- Keeps a thin tube from being crushed where a drone's arm is clamped.
- The tube is rectangular, 25 by 38 mm outside with a 0.8 mm wall.
- An M5 thumb bolt crosses its 38 mm height through 5.2 mm holes, 28 mm from the open end.
- Hand-tightened, it squeezes the tube with about 500 N.
- The bolt is taken out each time the aircraft is packed. This part must then stay in line with the holes.
- Motor leads 4.5 mm thick run past on both sides, inside the tube.
- Need: 100 a year.

Inside, the tube is 38 − 1.6 = 36.4 mm high. I make the sleeve 36.1 mm long, so it slips in from the open end without spreading the walls. Epoxy fills the 0.15 mm left at each end, so under the clamp the sleeve carries the force without the thin walls having to give first.

The bore is 5.2 mm, the same as the tube's holes, so the bolt runs straight through. An outside of 8 mm leaves 29 mm² of metal: 500 N makes 17 MPa, which is little for 6061. It also leaves 7.7 mm on each side for the 4.5 mm leads.

It is bonded in place, so it stays put when the bolt is out. Drawn 8 mm bar already has the outside, and the lathe only faces, drills and breaks the edges by 0.2 mm.

CAD program (build123d, mm):

```python
"""Long sleeve."""

from build123d import *

LEAD_IN = 0.5
ARM_H = 38
ARM_WALL = 0.8
SLEEVE_D = 8


def stepped(outside, inside=(), lead_in=LEAD_IN):
    """Half section of a turned piece from steps (diameter, from, to), rising along z, with broken edges."""
    wall = [(d / 2, z) for d, *ends in outside for z in ends]
    bore = [(d / 2, z) for d, *ends in inside for z in ends] or [(0, wall[0][1]), (0, wall[-1][1])]
    points = wall + bore[::-1]
    turns = zip(points[-1:] + points, points, points[1:] + points[:1])
    edges = [b for a, b, c in turns if b[0] and (b[0] - a[0]) * (c[1] - b[1]) > (b[1] - a[1]) * (c[0] - b[0])]
    with BuildSketch() as face:
        Polygon(*points, align=None)
        for r, z in edges:
            chamfer(face.vertices().sort_by_distance((r, z, 0))[0], lead_in)
    return Plane.XZ * face.sketch


across = ARM_H
d = SLEEVE_D
bore = 5.2

half = across / 2 - ARM_WALL - 0.15
with BuildPart() as sleeve:
    revolve(stepped([(d, -half, half)], [(bore, -half, half)], 0.2), Axis.Z)

result = sleeve.part
```
